Closes the rear of a 40 mm square servo motor over its encoder and lets the encoder cable out. Datum: axis in the cover's front face; x right seen from the shaft end, y back, z up.

- Rear shield: spigot 36.95 x 3.5 with O-ring; M2 threads at (-17.8, 10.7) and (17.8, -10.7); 2 mm dowel at (17.8, 10.7), standing out 2.3.
- Encoder: 34 across to y 9; its socket reaches y 14.
- Cable plug, 9.7 x 4, must pass from the outlet through the cover; it is pushed into that socket while the cover is still drawn back.
- Outlet plate, 14 x 32.6: centre at (3.6, 8.2, 26.9), facing up and 40° forward, four M2.5 screws on 25.2 x 7.
- Cable grip, 6.4 left of the plate's centre: flange 8 x 0.8 with one square side, then a 5.6 hexagon to 3.8 deep. It must not turn or pull out.
- Mounting screws with 6 mm washers pass the corners (-15.9, 15.9) and (15.9, -15.9).
- IP65, oil mist; 20,000 a year.

A closed room, a sloping outlet and a passage between them make this a casting. At 20,000 a year A380 die casting pays, with one slide for the passage.

The room is cored with 2° of draft and has a 2 mm rear wall. Its mouth is bored to 37 mm for the O-ring. At the open corners that leaves about 0.8 mm of wall round the seal. The M2 screws run the full length outside the seal, with their heads sunk in notches.

The wireway, 12.4 x 6.2 mm at the top, drops straight from the outlet into the room, so the plug passes through it. Beside it the grip's flange lies on a ledge: a slot 8.2 mm wide and 0.8 mm deep above one 6.6 mm wide. The flange's square side bears on the straight walls and can't turn, and the plate shuts it in.

Two solid corners are cored to avoid thick metal. The upper one is only 7 mm deep, because the outlet's screw holes end behind it; the lower one is 14 mm.

The model, in CadQuery:

```python
"""Encoder cover. Origin: on the axis, in the front face."""

import math
import cadquery as cq

FRAME = 40
HALF = FRAME / 2
CORNER_R = 1.2
HOLE_CIRCLE = 45
HOLE = HOLE_CIRCLE / 2 * math.cos(math.radians(45))
RELIEF_R, RELIEF_EDGE_R = 3.1, 1.5  # the arc is centred on the mounting hole, and takes a knurled head or a washer of 6
RELIEF_WALL = HOLE - RELIEF_R
COVER_Y = 78.5
BODY_L = 96.5
DRAFT, CORE_DRAFT = 1, 2
LEAD_IN = 0.4
PITCH = {2: 0.4, 2.5: 0.45, 3: 0.5}
CLEAR_D = {2: 2.4, 2.5: 2.9, 3: 3.4}
DRILL_POINT = 140
SMALL_M = 2
OUTLET_M = 2.5
OUTLET_THREAD = 6
OUTLET_DRILL = 7
SEAT_D, SEAT_L = 37, 4
DOWEL_AT = (17.8, 10.7)
DOWEL_HOLE_D = 2.1
DOWEL_HOLE_L = 3
GRIP_D = 8
GRIP_T = 0.8
GRIP_PLAY, GRIP_WAY = 0.2, 6.6
COVER_L = BODY_L - COVER_Y
COVER_WALL, COVER_BORE, COVER_EDGE_R = 2, 36, 0.6
COVER_SCREWS = [(-17.8, 10.7), (17.8, -10.7)]
COVER_NOTCH_D = 4.4
COVER_NOTCH_H = 2.2
CORED_AT, CORED_D, CORED_DEPTHS = 16, 4.6, (7, 14)
TOWER_Z, TOWER_LEAN, TOWER_CHAMFER = 22, 6, 0.4
TOWER_X = (HALF - RELIEF_WALL) / 2
SLOPE, OUTLET_Y, OUTLET_Z = 40, 86.7, 26.9
PLATE_L = 14
PLATE_T = 3
PLATE_SCREW_PITCH = (25.2, 7)
LEAD_OFF = 6.4
GRIP_WAY_DEPTH, WIREWAY_W, WIREWAY_L = 7.5, 6.2, 12.4


def tan(degrees):
    return math.tan(math.radians(degrees))


def polar(radius, degrees):
    return radius * math.cos(math.radians(degrees)), radius * math.sin(math.radians(degrees))


def across(y=0):
    """The plane square to the shaft at y, seen from the front: x to the right, y up."""
    return cq.Plane(origin=(0, y, 0), xDir=(1, 0, 0), normal=(0, -1, 0))


def outline(points):
    """A closed polygon; a corner (x, y, radius) is rounded."""
    wire = cq.Wire.makePolygon([cq.Vector(p[0], p[1], 0) for p in points], close=True)
    for x, y, radius in (p for p in points if len(p) == 3):
        corner = min(wire.Vertices(), key=lambda v: (v.Center() - cq.Vector(x, y, 0)).Length)
        wire = wire.fillet2D(radius, [corner])
    return wire


def drilled(d, depth):
    """A blind hole down from z = 0, with the drill's point."""
    point = d / 2 / tan(DRILL_POINT / 2)
    return (
        cq.Workplane("XZ")
        .polyline([(0, 0), (d / 2, 0), (d / 2, -depth), (0, -depth - point)])
        .close()
        .revolve(360, (0, 0, 0), (0, 1, 0))
    )


def tapped(size, thread, depth):
    """A blind tapped hole down from z = 0."""
    return drilled(size - PITCH[size], depth).union(cq.Workplane("XY").circle(size / 2).extrude(-thread))


def body_corners(top):
    """The body's section, relieved behind the mounting holes; top replaces its two upper corners."""
    w = RELIEF_WALL
    return [*top, (-w, w, RELIEF_R), (-HALF, w, RELIEF_EDGE_R), (-HALF, -HALF, CORNER_R),
            (w, -HALF, RELIEF_EDGE_R), (w, -w, RELIEF_R), (HALF, -w, RELIEF_EDGE_R)]


def outlet_plane():
    """The seat of the outlet plate, in the cover's coordinates; its y runs up the slope."""
    return cq.Plane(
        origin=(TOWER_X, OUTLET_Y - COVER_Y, OUTLET_Z), xDir=(1, 0, 0), normal=(0, *polar(1, 90 + SLOPE))
    )


def before_outlet(reach):
    """Side view (y, z) of what lies in front of the ledge and the sloping seat."""
    y, z = OUTLET_Y - COVER_Y, OUTLET_Z
    foot = y - (z - TOWER_Z) / tan(SLOPE)
    return [(-reach, TOWER_Z - (foot + reach) * tan(CORE_DRAFT)), (foot, TOWER_Z), (y + reach, z + reach * tan(SLOPE)),
            (-reach, z + reach * tan(SLOPE))]


def cover_body():
    """The cover's outside."""
    rise = PLATE_L
    lean = rise * tan(TOWER_LEAN)
    tower = [(HALF, TOWER_Z), (HALF - lean, TOWER_Z + rise), (lean - RELIEF_WALL, TOWER_Z + rise), (-RELIEF_WALL, TOWER_Z)]
    apex = outlet_plane().toWorldCoords((0, PLATE_L / 2, 0))
    down = outlet_plane().zDir * -COVER_L
    front = outline(body_corners(tower))
    back = front.offset2D(-COVER_L * tan(DRAFT), "intersection")[0]
    body = cq.Workplane(
        obj=cq.Solid.makeLoft([front.moved(cq.Location(across())), back.moved(cq.Location(across(COVER_L)))])
    )
    behind = [apex - down, apex + down, apex + down + cq.Vector(0, 0, FRAME)]
    for side in (before_outlet(COVER_L), [(p.y, p.z) for p in behind]):
        body = body.cut(cq.Workplane("YZ").polyline(side).close().extrude(FRAME, both=True))
    return body.faces(">Y").edges().fillet(COVER_EDGE_R)


def cover_room():
    """The cored room for the encoder, and the two cored corners."""
    depth = COVER_L - COVER_WALL
    wall = COVER_BORE / 2
    room = (
        cq.Workplane("XY")
        .polyline([(0, 0), (wall, 0), (wall - depth * tan(CORE_DRAFT), depth), (0, depth)])
        .close()
        .revolve(360, (0, 0, 0), (0, 1, 0))
        .faces(">Y")
        .edges()
        .fillet(1)
    )
    for way, deep in zip((1, -1), CORED_DEPTHS):
        core = cq.Solid.makeCone(
            CORED_D / 2,
            CORED_D / 2 - deep * tan(CORE_DRAFT),
            deep,
            cq.Vector(way * CORED_AT, 0, way * CORED_AT),
            cq.Vector(0, 1, 0),
        )
        room = room.union(cq.Workplane(obj=core))
    return room


def cover_wireway():
    """The cored way from the outlet straight down into the encoder's room, beside the lead's grip."""
    top = OUTLET_Z + PLATE_T
    between = WIREWAY_L - WIREWAY_W
    return (
        cq.Workplane("XY", origin=(TOWER_X + LEAD_OFF - between / 2, OUTLET_Y - COVER_Y, top))
        .slot2D(WIREWAY_L, WIREWAY_W)
        .extrude(HALF / 2 - top, taper=CORE_DRAFT)
    )


def cover_notches():
    """Room for the heads of the cover's screws, open to the side and to the relief."""
    centres = [
        (x + math.copysign(COVER_NOTCH_D / 2, x), z + math.copysign(COVER_NOTCH_D / 2, z)) for x, z in COVER_SCREWS
    ]
    return (
        cq.Workplane(across(COVER_L))
        .pushPoints(centres)
        .rect(2 * COVER_NOTCH_D, 2 * COVER_NOTCH_D)
        .extrude(COVER_NOTCH_H)
        .edges("|Y")
        .fillet(COVER_NOTCH_D / 2)
    )


seat = SEAT_D / 2
cover = cover_body().faces("<Y").edges(">Z").chamfer(TOWER_CHAMFER)
cover = cover.cut(cover_room()).cut(cover_wireway())
for width, depth in ((GRIP_D + GRIP_PLAY, GRIP_T), (GRIP_WAY, GRIP_WAY_DEPTH)):  # the grip's flange lies on the ledge between them
    cover = cover.cut(cq.Workplane(outlet_plane()).slot2D(2 * LEAD_OFF + width, width).extrude(-depth))
cover = cover.cut(
    cq.Workplane("XY")
    .polyline([(0, 0), (seat + LEAD_IN, 0), (seat, LEAD_IN), (seat, SEAT_L), (0, SEAT_L)])
    .close()
    .revolve(360, (0, 0, 0), (0, 1, 0))
)
cover = cover.cut(cover_notches())
cover = cover.cut(
    cq.Workplane(across()).pushPoints(COVER_SCREWS).circle(CLEAR_D[SMALL_M] / 2).extrude(-COVER_L)
)

dowel_hole = drilled(DOWEL_HOLE_D, DOWEL_HOLE_L).val()
cover = cover.cut(
    cq.Workplane(across()).pushPoints([DOWEL_AT]).eachpoint(lambda loc: dowel_hole.moved(loc), True)
)

outlet_hole = tapped(OUTLET_M, OUTLET_THREAD, OUTLET_DRILL).val()
cover = cover.cut(
    cq.Workplane(outlet_plane())
    .rarray(*PLATE_SCREW_PITCH, 2, 2)
    .eachpoint(lambda loc: outlet_hole.moved(loc), True)
)

result = cover
```
